- Base of a smoothing hand plane; 20,000 a year.
- Datum: centre line, where the 45° blade face meets the sole. x rearward, z up, mm.
- Blade wedge, 46 wide: feet at z 5 (to x 15) and z 23.5 (from x 31.5). Slides 1.9 forward, 0.5 back. Notch beneath, 6.2 wide, roof z 10.5. No. 12-24 screws at x 40, y ±12.5. 1/4-24 adjusting screw from x 51.5, z 17.3, rising 3° rearward.
- Blade 50.8 wide, flush edge at x −2.8; gap ahead adjustable, 0.5 to 2.
- Knob at x −46, z 6.5: foot 27.6 across, bore 16 × 11 deep, No. 12-24 rod.
- Rear handle at z 6.5, x 103 to 177, 24 wide: recesses 14.5 × 8.1 deep at x 163.8, 6.5 × 4.1 at x 118. No. 12-24 rod through x 165, leaning 26° forward.
- Loads: 150 N forward at z 65; 100 N down on knob.

Weight, stiffness and a sole that grinds flat point to grey iron, sand cast sole down, with 1.5° draft and 2 mm fillets. The seats are milled, and sole and cheeks ground.

The floor is 3.5 mm and the sole 246 × 61 mm. The mouth is 53.4 mm wide, which leaves 1.3 mm each side of the blade but only 3.8 mm of floor. Cheeks, about 30 mm high there, carry the bending past it, and a cross rib ahead of the mouth ties them.

The mouth's front lip stands at x −5. As the wedge slides, the gap runs from 0.3 to 2.7 mm. A 6 mm rib in the wedge's 6.2 mm notch keeps it square.

The knob's foot sits in a milled ring with 0.5 mm of room all round, over a 13 mm boss that gives its rod thread. A 14.2 mm boss and a 6.2 mm nib enter the rear handle's recesses with 0.3 mm of play and stop it turning.

The model, in CadQuery:

```python
"""Body."""

import cadquery as cq
from math import cos, radians, sin, tan

NO_12 = (5.49, 1.058)
NO_1_4 = (6.35, 1.058)  # 1/4-24: frog adjusting screw
BED_ANGLE, DRAFT = 45, 1.5
TOE, TOE_CORNER, HEEL_CORNER, WIDTH, FLOOR, CHEEK, FILLET = -69, -58.5, 163, 61, 3.5, 3.2, 2
HEEL = (180.2, 0, 22)
CHEEK_TOP = [(-53, 9.7), (-30, 16), (-12, 25), (8, 37.5), (28, 42.5), (48, 38), (68, 26), (90, 18.5), (120, 15.3), (150, 13.5)]
CHEEK_BREAK = 0.6
RIB_X, RIB_T, RIB_TOP = -17.5, 4.4, 20.5
MOUTH_FRONT, MOUTH_REAR, MOUTH_W = -5, 1.2, 53.4
RAMP_X, RAMP_R = 0.5, 1.65  # the ramp behind the mouth, and the radius at its ends
LOW_SEAT, LOW_SEAT_END, HIGH_SEAT = 5, 17, 23.5  # the two seats of the frog
SEAT_BACK, SEAT_BOSS_R, GUIDE_W, GUIDE_TOP, GUIDE_X, GUIDE_END = 51.5, 7, 6, 9, 12, 21
KNOB_X, KNOB_SEAT, KNOB_FOOT_R, RING_R, RING_TOP = -46, 6.5, 13.8, 16.6, 8.5
KNOB_BOSS_D, KNOB_BOSS_TOP = 13, 16
KNOB_SEAT_R = (KNOB_BOSS_D / 2 + 0.5, KNOB_FOOT_R + 0.5)
TOTE_X, TOTE_SEAT, TOTE_T, TOTE_TOE, TOTE_HEEL = 165, 6.5, 24, -62, 15
SPIGOTS, SPIGOT_PLAY = [(-1.2, 14.5, 7.5), (-47, 6.5, 3.5)], 0.3  # boss and nib in the tote's foot: x, their recess, height
LEAN = 26
TOTE_BOSS_H = 7
TOTE_ROD_HOLE = 10.3
ROD_HOLE = 11.8
FROG_W = 46
FROG_SCREW_X = 40
FROG_SCREW_Y = 12.5
ADJUSTER_Z, RISE = 17.3, 3  # the adjusting screw rises to the rear, so that drill and tap pass 6 over the tote's boss
FROG_SCREW_HOLE = 14
AT_SEATS = [cq.Location((FROG_SCREW_X, side * FROG_SCREW_Y, HIGH_SEAT)) for side in (-1, 1)]
AT_ADJUSTER = cq.Location((SEAT_BACK, 0, ADJUSTER_Z), (0, 1, 0), 90 - RISE)
AT_KNOB_BOSS = cq.Location((KNOB_X, 0, KNOB_BOSS_TOP))
AT_ROD = cq.Location((TOTE_X, 0, TOTE_SEAT), (0, 1, 0), -LEAN)
AT_TOTE_BOSS = AT_ROD * cq.Location((0, 0, TOTE_BOSS_H))


def figure(corners):
    """A sketch through corners (x, y) or (x, y, radius)."""
    points = [c[:2] for c in corners]
    sketch = cq.Sketch().polygon(points + points[:1])
    for x, y, *radius in corners:
        if radius:
            sketch = sketch.reset().vertices(cq.selectors.NearestToPointSelector((x, y, 0))).fillet(radius[0])
    return sketch.reset()


def both_sides(half):
    return half + [(c[0], -c[1], *c[2:]) for c in reversed(half) if c[1]]


def tap_drill(thread):
    return round(thread[0] - thread[1], 1)


def tapped(thread, depth):
    """A blind tapped hole under z = 0, with its drilled end."""
    d, pitch = thread
    core, end = tap_drill(thread) / 2, 1.5 * pitch - depth
    profile = [(0, 1), (d / 2, 1), (d / 2, end), (core, end), (core, -depth), (0, -depth - 0.6 * core)]
    return cq.Workplane("XZ").polyline(profile).close().revolve(360, (0, 0, 0), (0, 1, 0)).val()


def feet(part):
    """The edges where bosses stand on a plate."""
    return part.newObject([edge for face in part.faces().vals() for foot in face.innerWires() for edge in foot.Edges()])


def cheek_outline():
    """The top edge of a cheek, from toe to heel, closed by a line in the floor."""
    toe, heel = cq.Vector(TOE_CORNER + 0.5, 0, FLOOR - 1), cq.Vector(HEEL_CORNER - 0.5, 0, FLOOR - 1)
    top = cq.Edge.makeSpline([cq.Vector(x, 0, z) for x, z in CHEEK_TOP])
    return cq.Wire.assembleEdges([
        cq.Edge.makeTangentArc(top.startPoint(), top.tangentAt(0) * -1, toe),
        top,
        cq.Edge.makeTangentArc(top.endPoint(), top.tangentAt(1), heel),
        cq.Edge.makeLine(heel, toe),
    ])


def guide_rib():
    half, root = GUIDE_W / 2 + 1, FLOOR - 0.2
    plan = [(27, 0, 3), (FROG_SCREW_X, FROG_SCREW_Y - 2, 2), (FROG_SCREW_X, FROG_SCREW_Y + 4, 2), (24, half, 5), (GUIDE_X - 1, half, 2)]
    rib = (
        cq.Workplane(origin=(0, 0, root - 1))
        .box(2 * SEAT_BACK, FROG_W, 1, centered=(True, True, False))
        .union(cq.Workplane(origin=(0, 0, root)).placeSketch(figure(both_sides(plan))).extrude(GUIDE_TOP - root, taper=DRAFT))
    )
    return feet(rib).fillet(FILLET)


def body_casting():
    """The inside of the body, on a channel that is still too long, wide and deep."""
    inner, high = WIDTH / 2 - CHEEK, 50
    front, boss_in, boss_out = FROG_SCREW_X - SEAT_BOSS_R, FROG_SCREW_Y - SEAT_BOSS_R, FROG_SCREW_Y + SEAT_BOSS_R
    flare = inner + high * tan(radians(DRAFT))
    channel = figure([(-flare, FLOOR + high), (-inner, FLOOR, FILLET), (inner, FLOOR, FILLET), (flare, FLOOR + high)])
    cheeks = (
        cq.Workplane("XZ").add(cheek_outline()).toPending().extrude(WIDTH / 2 + 5, both=True)
        .cut(cq.Workplane("YZ").placeSketch(channel).extrude(200, both=True))
    )
    body = cq.Workplane(origin=(0, 0, FLOOR - 10)).box(400, WIDTH + 12, 10, centered=(True, True, False))

    # Ring for the knob, pad for the tote, and the high seat of the frog
    ring = cq.Workplane(origin=(KNOB_X, 0, FLOOR)).circle(RING_R).extrude(RING_TOP - FLOOR, taper=8)
    pad = (
        cq.Workplane(origin=(TOTE_X + (TOTE_TOE + TOTE_HEEL) / 2 - 0.4, 0, FLOOR))
        .slot2D(TOTE_HEEL - TOTE_TOE + 1.2, TOTE_T + 1.2)
        .extrude(TOTE_SEAT - FLOOR, taper=3)
    )
    seat = figure(both_sides([(SEAT_BACK, SEAT_BOSS_R, 5), (FROG_SCREW_X + 4, boss_out, 6.5), (front, boss_out, 6.5), (front, boss_in, 3),
                              (FROG_SCREW_X, boss_in, 3)]))
    high_seat = cq.Workplane(origin=(0, 0, FLOOR)).placeSketch(seat).extrude(HIGH_SEAT - FLOOR, taper=DRAFT)
    body = body.union(ring).union(pad).union(high_seat)
    body = feet(body).fillet(FILLET).union(cheeks)

    # Cross rib ahead of the mouth
    crest = RIB_T / 2 - (RIB_TOP - FLOOR) * tan(radians(DRAFT))
    section = figure(both_sides([(FLOOR - 0.6, 6), (FLOOR, RIB_T / 2, 3), (RIB_TOP, crest, 1)]))
    section = section.moved(cq.Location((RIB_X, 0, 0), (0, 0, 1), 90))
    body = body.union(cq.Workplane("XZ").placeSketch(section).extrude(inner + 1, both=True))

    # Low seat and Y-shaped guide rib
    seat = figure(both_sides([(LOW_SEAT_END + 1, FROG_W / 2 + 1, 5), (RAMP_X + FLOOR - 2.5, FROG_W / 2 + 1, 5)]))
    body = body.union(cq.Workplane(origin=(0, 0, FLOOR)).placeSketch(seat).extrude(LOW_SEAT - FLOOR, taper=50))
    body = body.union(guide_rib())

    # Bosses for the rods, and the nib under the tote's toe
    body = body.union(cq.Workplane(origin=(KNOB_X, 0, FLOOR)).circle(KNOB_BOSS_D / 2).extrude(KNOB_BOSS_TOP - FLOOR, taper=DRAFT))
    for x, d, height in SPIGOTS:
        body = body.union(cq.Workplane(origin=(TOTE_X + x, 0, FLOOR)).circle((d - SPIGOT_PLAY) / 2).extrude(TOTE_SEAT + height - FLOOR))
    return body.cut(cq.Workplane(cq.Plane(AT_TOTE_BOSS)).box(17, TOTE_T, 8, centered=(True, True, False)))


sole = (
    cq.Workplane()
    .moveTo(TOE_CORNER, -WIDTH / 2)
    .threePointArc((TOE, 0), (TOE_CORNER, WIDTH / 2))
    .lineTo(HEEL_CORNER, WIDTH / 2)
    .lineTo(HEEL[0], HEEL[1])
    .lineTo(HEEL_CORNER, -WIDTH / 2)
    .close()
    .extrude(50)
    .edges(">X")
    .fillet(HEEL[2])
)
body = body_casting().intersect(sole)
body = body.edges("<Y or >Y").filter(lambda e: e.Center().z > FLOOR + 1).chamfer(CHEEK_BREAK)

# Mouth, and the ramp behind it
body = body.cut(cq.Workplane(origin=((MOUTH_FRONT + MOUTH_REAR) / 2, 0, 0)).box(MOUTH_REAR - MOUTH_FRONT, MOUTH_W, 16))
bed = radians(BED_ANGLE)
ramp = cq.Plane(origin=(RAMP_X, 0, 0), xDir=(-sin(bed), 0, cos(bed)), normal=(cos(bed), 0, sin(bed)))
ramp_end = figure(both_sides([(5, MOUTH_W / 2, RAMP_R), (0, MOUTH_W / 2, RAMP_R)]))
body = body.cut(cq.Workplane(ramp).placeSketch(ramp_end).extrude(10))

body = body.cut(cq.Workplane(origin=(KNOB_X, 0, KNOB_SEAT)).circle(KNOB_SEAT_R[1]).circle(KNOB_SEAT_R[0]).extrude(5))

# flanks and front of the guide rib
flanks = (
    cq.Workplane(origin=(0, 0, LOW_SEAT))
    .pushPoints([(GUIDE_END - 6, side * (GUIDE_W + 12.7) / 2) for side in (1, -1)])
    .slot2D(12 + 12.7, 12.7)
    .extrude(GUIDE_TOP)
)
rib_front = cq.Workplane(origin=(0, 0, LOW_SEAT)).rect(2 * GUIDE_X, 2 * GUIDE_W).extrude(GUIDE_TOP)
body = body.cut(flanks.union(rib_front))

# Tapped holes
body = body.cut(tapped(NO_12, ROD_HOLE).moved(AT_KNOB_BOSS))
body = body.cut(tapped(NO_12, TOTE_ROD_HOLE).moved(AT_TOTE_BOSS))
for at_seat in AT_SEATS:
    body = body.cut(tapped(NO_12, FROG_SCREW_HOLE).moved(at_seat))
body = body.cut(cq.Workplane(cq.Plane(AT_ADJUSTER)).circle(NO_1_4[0] / 2).extrude(-(SEAT_BACK - FROG_SCREW_X + 1)))

result = body
```
